- This pin stops a punching unit from swinging sideways on its template. A round pin 38.1 mm in front of it already fixes the unit's position.
- Datum: the flat base of the unit's iron frame, which stands on the template.
- Above the datum: a plain 9.525 mm hole, 12.7 mm deep, in the frame. The pin must stay in it when the unit is lifted off.
- Below the datum: a 9.525 mm through hole in a 20 mm steel template. Its distance from the front hole may be 0.1 mm out either way.
- The unit weighs about 4 kg and is dropped on by hand, often several times a week, so the pin takes knocks and rubbing.
- The fitter has hand tools and an arbor press. 1,000 a year.

Two full round pins would jam on a pitch error of 0.1 mm, so the lower half is a diamond. Four flats bring it down to 8 mm along the pitch and leave two 1.6 mm lands across it. On a 9.475 mm circle these lands hold the unit to 0.025 mm a side, yet let the hole sit 0.14 mm out of place.

The upper half is 9.565 mm, 0.04 mm over its hole, and is pressed in for its full 12.7 mm. No screw is needed. The lower half also stands out 12.7 mm, well inside the template's thickness.

The pin is turned from 42CrMo4, the flats are milled, and it is hardened to 50 HRC and ground, hard enough for the rubbing and tough enough for knocks. A 1 mm chamfer at each end leads it into both holes.

CAD program (OpenSCAD, mm):

```openscad
// Rear pilot pin. Origin on the holder's base: the upper half is pressed in, the diamond's lands stand square to the pitch.

$fn = 96;

IN = 25.4;
PRESS = 0.04;
EDGE = 0.5;
PILOT_D = 3 / 8 * IN;
REAR_OUT = 1 / 2 * IN;
REAR_L = IN;
REAR_PLAY = 0.05;
DIAMOND_W = 8;
DIAMOND_LAND = 1.6;
DIAMOND = [
    [DIAMOND_W / 2, 0],
    [DIAMOND_LAND / 2, sqrt(pow(PILOT_D - REAR_PLAY, 2) - pow(DIAMOND_LAND, 2)) / 2]
];  // ends of one flat
eps = 0.01;

// Cylinder up from z = 0, chamfered at its top
module chamfered_pin(r, h, c) {
    rotate_extrude()
        polygon([[0, 0], [r, 0], [r, h - c], [r - c, h], [0, h]]);
}

// Everything outside the diamond's two flats on the +x side
module diamond_side() {
    point = DIAMOND[0];
    land = DIAMOND[1];
    polygon([
        point,
        [land.x, -land.y],
        [PILOT_D, -land.y],
        [PILOT_D, land.y],
        land
    ]);
}

module pressed_half() {
    chamfered_pin((PILOT_D + PRESS) / 2, REAR_L - REAR_OUT, 2 * EDGE);
}

module diamond_half() {
    difference() {
        translate([0, 0, eps])
            mirror([0, 0, 1])
                chamfered_pin((PILOT_D - REAR_PLAY) / 2, REAR_OUT + eps, 2 * EDGE);
        for (a = [0, 180])
            rotate([0, 0, a])
                translate([0, 0, -REAR_OUT - eps])
                    linear_extrude(REAR_OUT + 3 * eps)
                        diamond_side();
    }
}

union() {
    pressed_half();
    diamond_half();
}
```
